At the back of a closed motor, a fan turns at 1,750 rpm. It needs a guard that also leads its air forward along the frame. Distances are from the outer face of the motor's rear shield.

- Fan: 144 mm across, reaching 31 mm behind the face. Air enters from behind.
- Shield: 168 mm across, with three lugs 14 mm wide that reach a 178.7 mm circle. Each has an M4 thread 6 mm in front of the face, one at the top and the others at 120°.
- A grease nipple stands out of the shield 7 mm in front of the face, 15° right of the top as seen from behind. A plug with a 10.5 mm head lies opposite. Both are fitted before the guard and must stay accessible.
- No finger may reach the fan.
- The pump's length limit allows 95 mm behind the face.
- Plant rooms are damp and dusty. Yearly need: 2,000.

A guard for a round fan can be one drawn cup. The blank of about 240 mm is only 1.3 times the 181 mm skirt, so 1 mm DC01 steel takes the shape in a single draw. Trimming and piercing follow.

The inside is 179 mm across, which leaves 0.15 mm a side over the lugs for paint. Its flat end stands 9 mm clear of the fan. A cone joins end and skirt, with outside radii of 10 and 16 mm.

Twenty radial slots, 30 × 6 mm, let the air in. At 6 mm they are too narrow for a finger, and 4 mm of steel remains between their inner ends. They open 20 × 172 = 3,440 mm², more than the π × (89.5² − 84²) = 3,000 mm² round the shield, so they do not throttle the fan.

Two 17 mm notches run out at the rim, so the cover slides on past the nipple and leaves both it and the plug within reach. Rim and slots have their edges broken by 0.2 mm, because hands touch them.

The model, in CadQuery:

```python
"""Fan cover.

Stations run forward along the shaft, and the shield's outer face is at -357. The model's own x = 0 is the cover's rim, 12 mm in front of that face.
Angles run from +y, which is left as seen from behind, over the top.
"""

import math
import cadquery as cq

BRUSHED = 0.2  # break of the cut edges of thin sheet
M4_CLEAR = 4.5
NIPPLES = [(-116, 90), (-350, 105)]  # station, angle; the second is the one on this shield
COWL_X, COWL_R, COWL_T, COWL_KNEE_X, COWL_END_X, COWL_END_R = -345, 90.5, 1, -370, -398, 67
COWL_SCREW_X, COWL_ANGLES, COWL_NOTCH = -351, [90, 210, 330], 17
VENTS, VENT_R, VENT_SIZE = 20, 44, (30, 6)  # air inlet


def polar(r, angle):
    return r * math.cos(math.radians(angle)), r * math.sin(math.radians(angle))


def tan(angle):
    return math.tan(math.radians(angle))


def radial(x, r, angle):
    """A plane at station x whose z points away from the shaft."""
    return cq.Plane((x, *polar(r, angle)), (1, 0, 0), (0, *polar(1, angle)))


def outline(corners):
    """A sketch through corners (u, v) or (u, v, radius)."""
    points = [corner[:2] for corner in corners]
    sketch = cq.Sketch().polygon(points + points[:1])
    for u, v, *radius in corners:
        if radius:
            sketch = sketch.reset().vertices(cq.selectors.NearestToPointSelector((u, v, 0))).fillet(radius[0])
    return sketch.reset()


def cowl_side(inset):
    """Corners of the fan cover's outside (inset = 0) or inside (inset = COWL_T), from its rim at x = 0 to the middle of its end."""
    slope = math.degrees(math.atan2(COWL_R - COWL_END_R, COWL_KNEE_X - COWL_END_X))
    end = COWL_END_X - COWL_X + inset
    return [(0, COWL_R - inset), (COWL_KNEE_X - COWL_X + inset * tan(slope / 2), COWL_R - inset, 16 - inset), (end, COWL_END_R - inset * tan(45 - slope / 2), 10 - inset), (end, 0)]


COWL_PIERCED = [*[(radial(COWL_SCREW_X - COWL_X, COWL_R, angle), M4_CLEAR) for angle in COWL_ANGLES],
                *[(radial(NIPPLES[1][0] - COWL_X, COWL_R, NIPPLES[1][1] + turn), COWL_NOTCH) for turn in (0, 180)]]

cowl = (
    cq.Workplane("XY")
    .placeSketch(outline(cowl_side(0) + cowl_side(COWL_T)[::-1]))
    .revolve(360, (0, 0, 0), (1, 0, 0))
)
vents = (
    cq.Workplane("YZ", origin=(COWL_END_X - COWL_X, 0, 0))
    .polarArray(VENT_R, 0, 360, VENTS)
    .slot2D(*VENT_SIZE)
    .extrude(COWL_T)
)
cowl = cowl.cut(vents)
for plane, d in COWL_PIERCED:
    cowl = cowl.cut(cq.Workplane(plane).circle(d / 2).extrude(3 * COWL_T, both=True))

slots = [edge for face in cowl.faces("|X").vals() for wire in face.innerWires() for edge in wire.Edges()]
rim = cowl.edges("not %LINE").filter(lambda edge: edge.Center().x > -COWL_NOTCH).vals()
cowl = cowl.newObject(rim + slots).chamfer(BRUSHED)

result = cowl
```
